The first reduction behind a robot's forearm motor needs a wheel that turns 4.9 times slower than a 17-tooth pinion of module 1.5, which is 22 mm wide and lies 75.75 mm away between centres. The wheel sits on a ground 25.03 mm shaft against a 30 mm shoulder, with a key 8 mm wide and 18 mm long that stands 2.8 mm out of the shaft, centred 10 mm from that shoulder, where the pinion's middle also lies; another gear, of 33 mm radius, turns 104 mm from the shaft's axis. It passes up to 192 N m at 560 rpm in oil, the shop can harden teeth but not grind them, and 1,000 wheels are built in a year.

Centre distance and pinion give 84 teeth and a tip diameter of 129 mm, which clears the neighbouring gear by 104 - 33 - 64.5 = 6.5 mm. The tooth force is 192 / 0.063 = 3,050 N.

The wheel is 16MnCr5, turned, hobbed, broached and case-hardened, and then ground in the bore only. Because hardening moves the teeth a little and they stay unground, about 0.05 mm is taken off each.

It is a flat disc 20 mm wide. The pinion overhangs it by 1 mm on each side, so the whole face stays in mesh. The bore is 25 mm, 0.03 mm under the shaft. That press fit gives about 119 MPa and holds π/2 × 25² × 18.4 × 119 × 0.12 = 258 N m. The keyway takes off about a tenth, which leaves 232 N m, more than the peak, but only at the full 0.03 mm: under 0.025 mm the fit alone slips at the peak. With bore and shaft each ground to ±0.0065 mm, as little as 0.017 mm is left, which holds 232 × 0.017 / 0.03 = 132 N m. The key then bears the other 60 N m, or 4,800 N on 10 × 2.8 mm of its flank, which is 171 MPa and well within what a C45 key stands. So the key is no mere reserve, and no wheel may go on without it.

CAD program (FreeCAD, mm):

```python
"""Fast wheel, about the z axis. The shaft's shoulder is at z = -247, and the wheel reaches from there to z = -227."""

import math
import FreeCAD as App
import Part
from FreeCAD import Vector

LEAD = 0.8  # lead-in chamfer of bores and spigots


def polar(radius, angle):
    return radius * math.cos(math.radians(angle)), radius * math.sin(math.radians(angle))


def hob(blank, module, count, start, end, backlash):
    """Cuts involute teeth of 20 degrees, with a tooth on +x."""
    pitch_radius = module * count / 2
    base, root, tip = pitch_radius * math.cos(math.radians(20)), pitch_radius - 1.25 * module, module * (count + 2) / 2 + 0.1

    def involute(r):
        return math.tan(math.acos(base / r)) - math.acos(base / r)

    def half(r):
        return math.degrees((math.pi * module / 2 - backlash) / 2 / pitch_radius + involute(pitch_radius) - involute(r))

    def flank(k, r, side):
        return Vector(*polar(r, 360 * k / count + side * half(r)), start - 1)

    radii = (root, 0.55 * root + 0.45 * tip, tip)
    arcs = []
    for k in range(count):
        arcs.append([flank(k, r, -1) for r in radii])
        arcs.append([flank(k, r, 1) for r in radii[::-1]])
    edges = []
    for this, following in zip(arcs, arcs[1:] + arcs[:1]):
        edges.append(Part.Arc(*this).toShape())
        edges.append(Part.LineSegment(this[-1], following[0]).toShape())
    teeth = Part.Face(Part.Wire(edges)).extrude(Vector(0, 0, end - start + 2))
    return blank.common(teeth)


def broach(wheel, width, height, shaft, start, end):
    """Cuts the keyway of a DIN 6885 A parallel key on the +x side of a shaft along z."""
    floor = shaft / 2 - round(0.6 * height, 1)
    roof = floor + height + 0.3
    return wheel.cut(Part.makeBox(roof, width, end - start + 2, Vector(0, -width / 2, start - 1)))


TOOTH_PLAY = 0.035  # modules off each tooth; with a gear grinder, the flanks would be ground after hardening and run closer
MODULE, COUNT, START, END = 1.5, 84, -247, -227
KEY_WIDTH, KEY_HEIGHT, SHAFT = 8, 7, 25


def wheel_blank(module, count, start, end, bore):
    outer, inner = module * (count + 2) / 2, bore / 2
    profile = Part.makePolygon([Vector(r, 0, z) for r, z in (
        (outer - 0.8, start), (outer, start + 0.8), (outer, end - 0.8), (outer - 0.8, end),
        (inner + LEAD, end), (inner, end - LEAD), (inner, start + LEAD), (inner + LEAD, start),
        (outer - 0.8, start))])
    blank = Part.Face(profile).revolve(Vector(0, 0, 0), Vector(0, 0, 1), 360)
    # the seam lies in a tooth gap and in the keyway
    return blank.rotated(Vector(0, 0, 0), Vector(0, 0, 1), 180 / count)


blank = wheel_blank(MODULE, COUNT, START, END, SHAFT)
wheel = hob(blank, MODULE, COUNT, START, END, round(TOOTH_PLAY * MODULE, 3))
result = broach(wheel, KEY_WIDTH, KEY_HEIGHT, SHAFT, START, END)
Part.show(result)
```
